A laboratory robot of 31 kg stands on four of these, and when it rocks, two of them carry it, about 155 N each. Each joins a steel base plate, 9.53 mm thick with an M6 thread through it on the foot's axis, and holds the plate's underside 38 mm above the bench; below it ends in a bonded rubber sole, 2 mm thick and 84 mm across with a 44 mm hole. At two of the four places a screw head 8 mm wide hangs 3.5 mm below the plate, 35.5 mm from the axis; the foot may reach 46 mm from its axis, water and cold nitrogen get spilled on it, and 160 are needed a year.

The foot has to back an 84 mm sole, yet leave room for a screw head under the plate. So it is a disc of 88 mm with a 24 mm neck. The disc ends 28 mm above the bench, which leaves 10 mm under the plate for the 3.5 mm head.

It is round throughout, so it is turned from aluminium bar and anodised black against spills. Strength is no issue: the neck has 418 mm² round its hole, and 155 N gives 0.4 MPa.

An M6 x 30 cap screw goes in from below through a 6.6 mm hole. Its head bears 16 mm above the bench in an 11 mm counterbore, well clear of the floor. The screw passes 22 mm of foot, so 8 mm engage in the 9.53 mm plate and nothing stands out above. The disc's upper edge falls away in two bevels.

The model, in CadQuery:

```python
"""Foot."""

import cadquery as cq

BASE_Z = 38
FOOT_D, FOOT_H, FOOT_NECK, FOOT_SEAT, SOLE_T = 88, 28, 24, 16, 2

CLEARANCE = {2: 2.4, 2.9: 3.4, 3: 3.4, 4: 4.5, 4.2: 4.8, 5: 5.5, 6: 6.6, 8: 9}
FOOT_PROFILE = [(11, SOLE_T), (FOOT_D - 2, SOLE_T), (FOOT_D, SOLE_T + 1), (FOOT_D, FOOT_H - 7), (FOOT_D - 4, FOOT_H - 2),
                (FOOT_D - 14, FOOT_H), (FOOT_NECK, FOOT_H), (FOOT_NECK, BASE_Z - 0.5), (FOOT_NECK - 1, BASE_Z),
                (CLEARANCE[6], BASE_Z), (CLEARANCE[6], FOOT_SEAT), (11, FOOT_SEAT)]  # (diameter, z)

foot = (
    cq.Workplane("XZ")
    .polyline([(d / 2, z) for d, z in FOOT_PROFILE])
    .close()
    .revolve(360, (0, 0, 0), (0, 1, 0))
)

result = foot
```
